Both rudder panels of a drone turn on one pin, pushed in from below and drawn out again for service. Positions s run up the hinge axis.

- Six fixed printed knuckles, 7 mm wide with 2.2 mm bores, at s = 42, 104.5, 167, 192.5, 254.3 and 316 mm.
- The rudders between them have 2.3 mm bores. The mouths of knuckles and rudders open to at least 3.6 mm.
- The bore is blind at s = 334.5 mm. A screw shuts the lower end, its tip at s = −131.5 mm.
- Above the screw's hole the pin comes up a 4 mm way in the tail cone, from s = −124 mm to the fin's root at s = 0. There it enters a plain 2.2 mm bore in the fin, which has no lead-in.

Side load is about 12 N over all six knuckles, and the panels swing 25° each way. It must neither seize nor rust in storage. We need ten a year.

With about 2 N at each knuckle, strength decides nothing; a straight, smooth, rust-free pin that threads easily does. I saw it from 2 mm stainless 304 rod, used at its stock diameter. That leaves 0.2 mm play in the knuckles and 0.3 mm in the rudders, enough for printed bores that don't line up exactly.

- Length is 465 mm. The rod can float 0.5 mm at each end between the blind bore and the screw, so it needs no groove, head or glue.
- Both ends are tapered over 0.5 mm to a 1 mm tip. The tip still enters a 3.6 mm mouth when the next bore is up to 1.3 mm off line, and there are many mouths to find.
- The mouth at the fin's root is the exception. In the 4 mm way below it the rod can lie 1 mm off line, and a plain 2.2 mm mouth takes the tip only up to 0.6 mm off, so the rod can catch there. I ask the fin's designer for a 90° countersink there, along the bore and 4.5 mm wide from port to starboard, made before the fin is glued on. The fin's root face lies 14° off square to the bore, so on the aft side, where the leaning rod rests, 3.6 mm would take the tip only up to 0.94 mm off; 4.5 mm takes it up to 1.3 mm off, like the other mouths. The rod itself stays the same.
- With both ends alike, it can go in either way round.

The part in CadQuery (millimetres):

```python
"""Rudder hinge rod. It runs up z from its lower end, which lies at s = -131 mm."""

import cadquery as cq

FIN_CONTROLS = ((30, 179), (180.5, 328))
HINGE_ROD = 2
RUDDER_PLUG = -138  # where a screw shuts the way of a hinge rod
ROD_POINT = 0.5

# A rod lies free in its bore; a blind end, a screw or the next piece shuts each end.
a, b = RUDDER_PLUG + 7, FIN_CONTROLS[-1][1] + 6

result = (
    cq.Workplane("XY")
    .circle(HINGE_ROD / 2)
    .extrude(b - a)
    .faces("<Z or >Z")
    .edges()
    .chamfer(ROD_POINT)
)
```
